Part wanted: the link between a travelling backgauge arm and the moving end of its cable chain, which hangs below it.

Datum: the middle of the chain end's top face; x along the travel, y toward the press, z up.
- Chain end: 108 mm wide across y, with M5 threads 8 mm deep at y = ±25.
- Arm: flat underside at z = 35, with two M6 threads, 9.5 mm deep, at x = ±9, y = -89.
- A fixed rail cover stands at y = 61 and must not be touched.

The chain's weight on this end is about 40 N. When the arm accelerates hard, allow 150 N along x. The arm screws are driven from below with the chain in place. Oil mist and scale. We need 400 a year.

The chain hangs 35 mm below the arm and 89 mm ahead of the threads, so the part is a step: a foot under the arm, a web down, and a plate over the chain. One strip of DC01, 50 mm wide, is laser cut and folded twice.

The step leaves the arm screws 35 mm behind the chain's edge, where a key reaches them from below. The chain is screwed on from above first, and the assembly then goes up to the arm.

I chose 4.76 mm sheet. The 40 N weight bends the foot at its two 7 mm holes with 3.6 N·m, which is 3560/136 = 26 MPa. The 150 N sideways pull makes 13 N·m about the screws, or 740 N on each across their 18 mm spacing.

The front edge ends at y = 43, 18 mm short of the rail cover.

The model, in CadQuery:

```python
"""Chain hanger."""

import cadquery as cq

THICK = 1.9
HEAVY = 4.76
TRAY_Z = 3
TRAY_FLOOR = TRAY_Z + THICK
ARM_Z = 270
CHAINS = {
    "Z": dict(pitch=62.5, wide=108, high=54, radius=87, links=22, cheek=4, plate=8, screws=(46, 25)),
}
Z_CHAIN_Y = -63
Z_CHAIN_LOW = TRAY_FLOOR + CHAINS["Z"]["high"] / 2 + 1
Z_CHAIN_HIGH = Z_CHAIN_LOW + 2 * CHAINS["Z"]["radius"]
Z_CHAIN_TOP = Z_CHAIN_HIGH + CHAINS["Z"]["high"] / 2 + 1
HANGER_W, HANGER_YS = 50, (-165, -124, -20)
HANGER_SCREWS = [(-9, -152), (9, -152)]

HANGER_FEET = [(0, Z_CHAIN_Y + s * CHAINS["Z"]["screws"][1]) for s in (-1, 1)]


def make_chain_hanger():
    """It holds the moving end of a Z chain under the arm; its underside lies at z = 0, and the middle of the chain end at y = -63."""
    rear, web, front = HANGER_YS
    high = ARM_Z - Z_CHAIN_TOP - HEAVY
    hanger = (
        cq.Workplane("YZ")
        .polyline([
            (rear, high), (web, high), (web, 0), (front, 0),
            (front, HEAVY), (web + HEAVY, HEAVY), (web + HEAVY, high + HEAVY), (rear, high + HEAVY),
        ])
        .close()
        .extrude(HANGER_W / 2, both=True)
    )

    # bends of one thickness inside
    for y, z, radius in [
        (web, high, HEAVY),
        (web + HEAVY, high + HEAVY, 2 * HEAVY),
        (web, 0, 2 * HEAVY),
        (web + HEAVY, HEAVY, HEAVY),
    ]:
        hanger = hanger.edges("|X").edges(cq.selectors.NearestToPointSelector((0, y, z))).fillet(radius)

    feet = cq.Workplane("XY").pushPoints(HANGER_FEET).circle(6 / 2).extrude(HEAVY)
    screws = cq.Workplane("XY").workplane(offset=high).pushPoints(HANGER_SCREWS).circle(7 / 2).extrude(HEAVY)
    return hanger.cut(feet).cut(screws)


result = make_chain_hanger()
```
